- Closes the side of a tracked pool cleaner, keeps hands off the wheels, and stops the belt's straight runs from being pushed inward. The same piece must fit left and right.
- Datum: midway between the axles, on the plane of the chassis' four screw seats; distances outward.
- Seats: x ±42, z ±11 mm, for 4.2 × 13 mm screws.
- Axles: x ±138.9. Wheel flanges have 60.4 mm radius and end at 54 mm; their screw heads reach 56.4 mm at 44 mm radius.
- Track: outer edge at 51.5 mm; inner tooth tips run at z ±55.7; rib tips at ±66.5.
- Trim panel: rounded ends of 23.8 mm radius, 2.2 mm thick. Hooks at x ±66, z ±15 catch 9 mm behind its back; 4 mm pegs at the axles.
- Outward limit: 90 mm.
- Sun, chlorine, knocks; 40,000 a year.

The cover is seen and knocked, and it lies in the sun, so it is moulded in ASA. Its outline runs round both axles at 57.6 mm radius, 393 × 115 mm in all. The track's ribs stand 9 mm beyond it, so they meet floor and wall first.

The seats lie deep between the wheels, while the screws are only 13 mm long. Four hollow wells, 58 mm deep, bring the screw heads down to a 2.5 mm floor on the seats. The trim panel then hides them. It lies flush in a recess, with slots for its hooks and ribs behind which they catch.

Two ribs, 190 mm long and 33 mm deep, stand inside the track's loop about 1 mm short of the teeth. They catch a belt run that is pressed inward, and end well before the wheels.

The outer face bows gently and ends 63 mm from the seats. Every feature is symmetrical about both middle lines, so one mould serves both sides.

The part in CadQuery (millimetres):

```python
"""Side cover. x runs along the robot, y is the brief's z, and z points outward from a plane 55.5 mm outward of the screw seats."""

import math
import cadquery as cq

SIDES = (-1, 1)
DRAFT = math.tan(math.radians(0.6))  # on ribs, bosses, bores and hidden walls
CLEAR = 4.6
TRACK_PITCH, TRACK_TEETH, WHEEL_TEETH = 9.75, 96, 39  # on the stretched belt's neutral line; a rib on every second tooth
BELT = 2.6
TOOTH_HIGH = 3.5
PITCH_R = WHEEL_TEETH * TRACK_PITCH / math.tau
TRACK_R = PITCH_R - BELT / 2  # inside of the belt
AXLE_X = (TRACK_TEETH - WHEEL_TEETH) * TRACK_PITCH / 4
COVER_R, COVER_Y, COVER_RISE, PANEL_R = 57.6, 205.5, 7.5, 23.8
COVER_SCREWS = [(x, z) for x in (-42, 42) for z in (-11, 11)]  # behind the panel
COVER_SEAT_Y, HOOK_X, HOOK_Z = 150, 66, 15
RECESS = COVER_RISE - 2.2


def taper(at, length, d):
    """A round boss or core pin that points down, d across at its root and thinner toward its tip."""
    return cq.Solid.makeCone(d / 2, d / 2 - DRAFT * length, length, cq.Vector(*at), cq.Vector(0, 0, -1))


def slab(at, size, high):
    """A block that points down, of that size at its root, which tapers toward its tip."""
    x, y, z = at
    less = 2 * DRAFT * high
    return (
        cq.Workplane("XY")
        .rect(size[0] - less, size[1] - less)
        .workplane(offset=high)
        .rect(*size)
        .loft(ruled=True)
        .translate((x, y, z - high))
    )


def section(x):
    """The cover's section (r, z), drawn across the robot at x."""
    return (
        cq.Workplane("YZ", origin=(x, 0, 0))
        .moveTo(PANEL_R + 3.5, COVER_RISE)
        .lineTo(PANEL_R + 1.4, COVER_RISE)
        .lineTo(PANEL_R + 0.7, RECESS)
        .lineTo(0, RECESS)
        .lineTo(0, RECESS - 2.4)
        .lineTo(PANEL_R + 2.2, RECESS - 2.4)
        .lineTo(PANEL_R + 4, COVER_RISE - 2.5)
        .threePointArc((44, COVER_RISE - 4.2), (COVER_R - 3.5, -0.6))
        .lineTo(COVER_R, -0.6)
        .lineTo(COVER_R, 0.6)
        .lineTo(COVER_R - 0.5, 1.1)
        .threePointArc((45, COVER_RISE - 1.8), (PANEL_R + 3.5, COVER_RISE))
        .close()
    )


def cover_wells(grow=0):
    deep = COVER_Y + RECESS - COVER_SEAT_Y
    length = deep - (2.5 if grow == 0 else 0)
    return cq.Workplane("XY").newObject([taper((x, y, RECESS), length, 11.2 + grow) for x, y in COVER_SCREWS])


# The section carried round both axles
end = section(AXLE_X).revolve(180, (0, 0, 0), (0, -1, 0))
run = section(-AXLE_X).extrude(2 * AXLE_X)
half = end.union(run)
cover = half.union(half.rotate((0, 0, 0), (0, 0, 1), 180))

# Screw wells, track guides and seats for the panel's hooks
cover = cover.union(cover_wells(4.4))
for s in SIDES:
    cover = cover.union(slab((0, s * (TRACK_R - TOOTH_HIGH - 1.9), 1), (190, 2.2), 33))
for a in SIDES:
    for b in SIDES:
        cover = cover.union(slab((a * HOOK_X, b * (HOOK_Z + 2), RECESS - 1), (11, 2.1), RECESS + 2.5))

screw_holes = cq.Workplane("XY", origin=(0, 0, -60)).pushPoints(COVER_SCREWS).circle(CLEAR / 2).extrude(60)
hook_slots = (
    cq.Workplane("XY", origin=(0, 0, RECESS - 3))
    .pushPoints([(a * HOOK_X, b * (HOOK_Z - 0.8)) for a in SIDES for b in SIDES])
    .rect(11, 3.5)
    .extrude(3)
)
axle_holes = (
    cq.Workplane("XY", origin=(0, 0, RECESS - 3))
    .pushPoints([(s * AXLE_X, 0) for s in SIDES])
    .circle(4.2 / 2)
    .extrude(3)
)
for well in cover_wells().vals():
    cover = cover.cut(cq.Workplane(obj=well))
cover = cover.cut(screw_holes).cut(hook_slots).cut(axle_holes)

result = cover
```
